Port-side propeller of a small twin-hull survey boat. It runs in a duct, fixed straight to the rotor of a flooded motor.

Datum: the rotor's rear rim, z forward along the shaft.

- Rotor: 33 mm diameter, z 0 to 25. Its front face has two M3 threads 18 mm apart and, at right angles to them, two 5 mm water holes 18 mm apart. The water holes must stay open.
- Duct: 70 mm bore.
- Fixed fairings of 37 mm diameter end at z -1 behind and begin at z 33 ahead. Flow along them should stay smooth.
- Driving ahead, it turns anticlockwise seen from astern. It also runs in reverse.
- Motor: 0.35 N m rated, 0.6 N m peak, 3,600 rpm.
- Thrust: 10.5 N while moving at 1.5 m/s; about 37 N when held still.
- Fresh water with some grit and weed.
- 100 a year.

The rotor fills most of the hub, so the propeller becomes a cup over it. The cup is 37 mm outside, flush with both fairings, and 33.3 mm inside. Its 3 mm front wall takes two M3 screws and repeats the two water holes. It ends at z 28, which leaves room for the screw heads.

Three left-handed blades reach 34 mm radius, 1 mm short of the duct. I choose 80 mm of pitch. At 10.5 N it needs 10.5 x 0.08 / 2π = 0.13 N m; doubled for losses, that stays below the rated 0.35 N m. The static load is still to be tested.

At the root a blade is about 2.8 mm thick, square to its face. Thrust and peak torque together put some 15 N on each blade, about 10 mm out from the hub. Over a section modulus of about 24 mm³ that is 6 MPa, far below PA12's strength.

Twisted blades on a thin cup suit powder printing, and 100 a year would not repay a mould. The axis stands upright, so the blades are pulled along their layers.

The part in CadQuery (millimetres):

```python
"""Port propeller. Here z runs forward from a point 9 mm behind the rotor's rear rim, so the rim lies at z 9."""

import math
import cadquery as cq

PORT = -1
HUB_R, HUB_T, PROP_R, PROP_PITCH, BLADES = 18.5, 3, 34, 80, 3
ROTOR_D = 33
ROTOR_Z = (9, 34)
ROTOR_SCREW_R = 9
CLEAR = {2.5: 2.7, 3: 3.4, 4: 4.5}  # clearance holes for M2.5, M3 and M4

ROTOR_HOLES = [(-ROTOR_SCREW_R, 0), (ROTOR_SCREW_R, 0)]


def round_bar(d, low, high, places=((0, 0),)):
    return cq.Workplane("XY", origin=(0, 0, low)).pushPoints(places).circle(d / 2).extrude(high - low)


def blade_section(x, width, thick, hand):
    """A lens on the screw surface of the propeller's pitch, at that distance from the axis."""
    def point(y, off):
        return cq.Vector(x, hand * y, (ROTOR_Z[0] + ROTOR_Z[1]) / 2 + 2 + PROP_PITCH * math.atan2(y, x) / math.tau + off)
    back, face = ([point(width * k / 6, way * (0.6 + (thick - 1.2) / 2 * (1 - (k / 3) ** 2))) for k in range(-3, 4)] for way in (1, -1))
    return cq.Wire.assembleEdges([
        cq.Edge.makeSpline(back),
        cq.Edge.makeLine(back[-1], face[-1]),
        cq.Edge.makeSpline(face[::-1]),
        cq.Edge.makeLine(face[0], back[0]),
    ])


hand = PORT

top = ROTOR_Z[1] + HUB_T
blade = cq.Workplane(obj=cq.Solid.makeLoft([blade_section(*sizes, hand) for sizes in ((12, 20, 4), (20, 29, 3.2), (28, 31, 2.4), (PROP_R + 1, 20, 1.6))]))

propeller = round_bar(2 * HUB_R, ROTOR_Z[0], top)
for i in range(BLADES):
    propeller = propeller.union(blade.rotate((0, 0, 0), (0, 0, 1), 360 / BLADES * i))

result = (
    propeller
    .intersect(round_bar(2 * PROP_R, 0, top + 1), clean=True)
    .cut(round_bar(ROTOR_D + 0.3, *ROTOR_Z))
    .cut(round_bar(CLEAR[3], ROTOR_Z[1], top, ROTOR_HOLES))
    .cut(round_bar(5, ROTOR_Z[1], top, [(y, x) for x, y in ROTOR_HOLES]))
)
```
